Four of these blades stand on a flat stainless disc, 200 mm in diameter and 1.5 mm thick, and fling fertiliser granules off its edge. The disc turns clockwise, seen from above, at up to 1,300 rpm. A hub of 20 mm diameter rises at its centre. Granules drop from a mouth, 25.5 mm above the disc's top face, centred 43 mm from the axis and 26 mm wide radially. Together the blades throw 0.25 kg/s. The granules are abrasive and corrosive, and nothing may catch them in front of a blade. Make 100 a year.

Each blade needs a smooth face for the granules and a foot to hold it on the disc. An angle of 1 mm stainless 304, laser-cut and bent once, gives both, and can be spot welded to the disc.

It is 70 mm long and runs from 26 to 96 mm radius. That starts inside the 30 mm where the falling stream begins, and ends just within the disc's edge. The upright is 20 mm high and passes 5.5 mm under the mouth.

The foot, 12 mm wide, points backward from the direction of turning. The leading face is therefore plain, with no flange or weld in front of it. At 1,300 rpm the 17 g blade pulls outward with 0.017 x 0.061 x 136² = 19 N, which spot welds hold easily.

The model, in build123d:

```python
"""Vane. The origin lies on the disc's top face, 26 from its axis; x points outward, and the disc turns toward -y."""

from build123d import *

VANE_SIZE = (70, 12, 20)
VANE_THICK = 1


def outline(*corners):
    """A sketch through corners (x, y), or (x, y, radius) where they are rounded."""
    with BuildSketch() as sketch:
        Polygon(*[corner[:2] for corner in corners], align=None)
        for x, y, *radius in corners:
            if radius:
                fillet(sketch.vertices().sort_by_distance((x, y, 0))[0], *radius)
    return sketch.sketch


def angle_section(along, up, thick):
    """Sheet bent square, at a radius of its thickness; the outer corner is the origin."""
    return outline((0, 0, 2 * thick), (along, 0), (along, thick), (thick, thick, thick), (thick, up), (0, up))


length, foot, height = VANE_SIZE
with BuildPart() as vane:
    extrude(Plane.YZ * angle_section(foot, height, VANE_THICK), length)

result = vane.part
```
